- Holds a forward-looking sonar above the nose of an underwater vehicle.
- Datum: the nose plate's front face is x = 0, aft positive; y = 0 is the centreline.
- Below: two upright 6 mm aluminium gussets at y = ±110, from x = 6 to 132, their tops level with the nose plate's. The shelf rests on them for good.
- Above: a 4 mm plastic hood floor, then the sonar, 3.6 kg. Its M6 threads face down at x = -45 and 70, y = ±60. It reaches from x = -122 to 85; ahead of x = -81 its head hangs down past the shelf, to 48 mm below the underside.
- One lead, whose plug needs a 24 mm hole, comes up at x = 108, y = 0, through a rubber bush made for a 40 mm hole.
- A dome's clamp ring ends 36 mm below the shelf's underside.
- Load: sonar and hood, about 5 kg, at 2 g in lifting.
- Sea water; 20 a year.

More than half of the sonar's length hangs ahead of the nose plate, so the shelf is a short cantilever. Even with all 100 N placed 80 mm ahead, a 250 mm wide plate of 6 mm sees only 8 N m and about 5 MPa. The thickness is the gussets' own, which suits the welds.

It is a flat 5052-H32 plate, laser-cut, 211 mm long from x = -76 to 135. At 250 mm wide it overlaps both gussets, so each weld has a ledge to lie on.

Four 6.6 mm holes let M6 screws come up from below, through the hood floor and into the sonar. One set of screws thus clamps everything. The 40 mm hole passes the lead with its plug on, even with the bush in place.

The part in build123d (millimetres):

```python
"""Sonar shelf. z = 0 is the middle of the vehicle's waist, 323 below the tops of the gussets."""

import math
from build123d import *

Z = Vector(0, 0, 1)
CLEAR = {3: 3.4, 4: 4.5, 5: 5.5, 6: 6.6, 8: 9, 10: 11, 12: 13.5, 14: 15.5, 22: 22.5}  # ISO 273; 22 is for panel fittings
SMALL_BUSH = (40, 6)
WAIST_T = 6
HOOD_FRONT = -80
SHELF_TOP, HOOD_WAY, HOOD_SCREWS = 329, 108, [(x, y) for x in (-45, 70) for y in (-60, 60)]
GUSSET_Y = 110
GUSSET_X = 132


def aim(at, way, across=None):
    """A place whose z points that way."""
    return Location(Plane(origin=Vector(at), x_dir=across, z_dir=way))


def rod(at, way, d, length, mode=Mode.ADD):
    with Locations(aim(at, way)):
        Cylinder(d / 2, length, align=(Align.CENTER, Align.CENTER, Align.MIN), mode=mode)


def bore(at, way, d, length):
    rod(at, way, d, length, Mode.SUBTRACT)


def path(points, radii=None):
    """Lines through the points, with a radius at each corner; without radii, as fair as the corners allow."""
    points = [Vector(p) for p in points]
    radii = radii if isinstance(radii, list) else [radii] * len(points)
    edges, start = [], points[0]
    for a, b, c, radius in zip(points, points[1:], points[2:], radii):
        run = min((a - b).length, (c - b).length) / 2 - 10 if radius is None else radius * math.tan(math.radians((b - a).get_angle(c - b)) / 2)
        into, out = b + (a - b).normalized() * run, b + (c - b).normalized() * run
        edges += [Edge.make_line(start, into), Edge.make_tangent_arc(into, b - a, out)] if run else [Edge.make_line(start, b)]
        start = out
    return edges + [Edge.make_line(start, points[-1])]


def outline(plane, points, radii=0):
    """A closed polygon on the plane, with rounded corners."""
    points = [Vector(*p) for p in points]
    middle = (points[0] + points[-1]) / 2
    return plane * Face(Wire(path([middle, *points, middle], radii))).clean()


def window(plane, us, vs, radius):
    return outline(plane, [(us[0], vs[0]), (us[1], vs[0]), (us[1], vs[1]), (us[0], vs[1])], radius)


with BuildPart() as shelf:
    extrude(window(Plane.XY.offset(SHELF_TOP), (HOOD_FRONT + 4, GUSSET_X + 3), (-GUSSET_Y - 15, GUSSET_Y + 15), 15), WAIST_T, -Z)
    for at in HOOD_SCREWS:
        bore((*at, SHELF_TOP), -Z, CLEAR[6], WAIST_T)
    bore((HOOD_WAY, 0, SHELF_TOP), -Z, SMALL_BUSH[0], WAIST_T)

result = shelf.part
```
